A spring-loaded locking pin, 20 mm in diameter, is pulled by hand to free the leg of a trailer jack. This loose piece sits on the pin, passes the spring's push to it, and must also end the pull after 18 mm, before the pin leaves its inner guide.

Take as datum the face of the cross pin on which the piece rests. A fixed guide plate, against which the spring's other end bears, is 41.5 mm further out. The spring is 28 mm outside, 67.5 mm long when free, and has 2.53 N/mm; it should push with about 73 N at rest. At the stop a user may pull with 300 N. The housing around is 50 mm wide inside. It is damp and salty there. One is used in each jack, 4,000 a year.

Both jobs fit in one cup: its floor seats the spring and its rim is the stop. For 73 N the spring must be 38.5 mm long, which leaves 3 mm of the 41.5 mm for the floor. The rim must stand 18 mm short of the guide plate, so the cup is 23.5 mm long.

The pocket is 32 mm wide, 2 mm clear of the spring on each side. A 35 mm outside leaves a 1.5 mm wall, or 158 mm² of rim, on which a 300 N pull is only 2 MPa. The cup passes easily through the 50 mm housing. The floor's hole is 20.5 mm, a sliding fit on the pin.

It is turned from bright bar in one chucking, as bore, pocket and rim are all reached from the same end. Free-cutting steel 11SMnPb30 is strong enough for these loads and quick to machine. Zinc plating protects it.

CAD program (CadQuery, mm):

```python
"""Plunger washer. A cup that seats the spring; its rim is the plunger's stop."""

import cadquery as cq

PLUNGER_HOLE = 20.5
SEAT_X = 57.5
GUIDE_X = 99
SEAT_D, SEAT_T, SEAT_BORE = 35, 3, 32  # the cupped washer under the plunger spring
FULL_PULL = 18  # the cup's rim meets the outer guide plate while the tip is still in the inner one
LATCH_L = GUIDE_X - SEAT_X - SEAT_T
SEAT_L = SEAT_T + LATCH_L - FULL_PULL

result = (
    cq.Workplane("XY")
    .circle(SEAT_D / 2)
    .circle(PLUNGER_HOLE / 2)
    .extrude(SEAT_T)
    .faces(">Z")
    .workplane(origin=(0, 0, SEAT_T))
    .circle(SEAT_D / 2)
    .circle(SEAT_BORE / 2)
    .extrude(SEAT_L - SEAT_T)
)
```
